The controller board of a small gantry has to sit on the same DIN rail as its power supply and drive. Please design what holds it; 20 a year.

Datum: the face that the rail is screwed to, at the rail's middle. The rail is a TH 35 x 7.5: its flanges are 35 mm apart over their edges, 1 mm thick, with their outer faces 7.5 mm off the datum. One end of the rail is free while this piece goes on.

The board measures 44 x 92 x 1.6 mm, long side upright, with four 3.2 mm holes on 35 x 62. Its back must lie 18 mm off the datum. The neighbours left and right leave 46 mm.

Plugs are pushed onto the board and pulled off by hand. The board may be changed several times, and the carrier must not creep along the rail.

Since the rail's end is free, the carrier can slide on. That allows solid hooks instead of springs: they are 2.2 mm thick and reach 1.5 mm behind each flange. The slot is 0.3 mm thicker and 0.4 mm higher than the flanges.

A set screw through the middle presses on the rail and stops creeping. It should only be snug, because the nylon hooks take its force. It also pushes the carrier out by the slot's 0.3 mm of play. With bosses 5 mm long the board's back would come to 18.3 mm, not 18, so they are 4.7 mm long.

A plate, 4 mm thick and 72 high, carries the four bosses, which end at 18 mm once the set screw is snug. Board screws that come out repeatedly would wear a thread in plastic, so bosses and set screw have threaded M3 inserts in 4 mm holes.

Width is the board's own 44 mm, which leaves 1 mm to each neighbour.

The closed slot would need a slide in a mould, and twenty pieces never pay for one. Nylon powder prints it without supports, bosses up.

The model, in build123d:

```python
"""Board carrier."""

from build123d import *

DIN_W = 35
DIN_H = 7.5
DIN_T = 1
DIN_PLAY = 0.3  # the set screw pushes the carrier out by this much, so the bosses are that much shorter
DIN_BACK = 4  # the carrier's back stands this far off the face that the rail is screwed to
CARRIER_HOOK = 1.5
BOARD = (44, 92)
BOARD_R = 2
BOARD_HOLES = (35, 62)
BOARD_Y = 18
CARRIER_H, CARRIER_HOOK_H, CARRIER_PLATE, CARRIER_BOSS_D = 72, 44, (9, 13), 9
INSERT_D, INSERT_L = 4, 5
ON = (Align.CENTER, Align.CENTER, Align.MIN)


def din_slot(hook):
    """What a unit leaves free for the DIN rail TH 35, across x; its hooks reach so far behind the rail's flanges."""
    with BuildSketch(Plane.YZ) as slot:
        Rectangle(DIN_H, DIN_W - 2 * hook, align=(Align.MIN, Align.CENTER))
        with Locations((DIN_H, 0)):
            Rectangle(DIN_T + DIN_PLAY, DIN_W + 0.4, align=(Align.MAX, Align.CENTER))
    return slot.sketch


back, face = CARRIER_PLATE
with BuildPart() as carrier:
    with Locations((0, (DIN_BACK + face) / 2)):
        Box(BOARD[0], face - DIN_BACK, CARRIER_HOOK_H)
    with BuildSketch(Plane.XZ.offset(-back)):
        RectangleRounded(BOARD[0], CARRIER_H, BOARD_R)
    extrude(amount=back - face)
    extrude(din_slot(CARRIER_HOOK), amount=BOARD[0], both=True, mode=Mode.SUBTRACT)
    with Locations(Plane.XZ.offset(DIN_PLAY - BOARD_Y)), GridLocations(*BOARD_HOLES, 2, 2):
        Cylinder(CARRIER_BOSS_D / 2 - 0.3, BOARD_Y - DIN_PLAY - face, align=ON)
        Cylinder(INSERT_D / 2, INSERT_L + 1.5, align=ON, mode=Mode.SUBTRACT)
    with Locations(Plane.XZ):
        Hole(INSERT_D / 2)  # for the screw that locks it on the rail

result = carrier.part
```
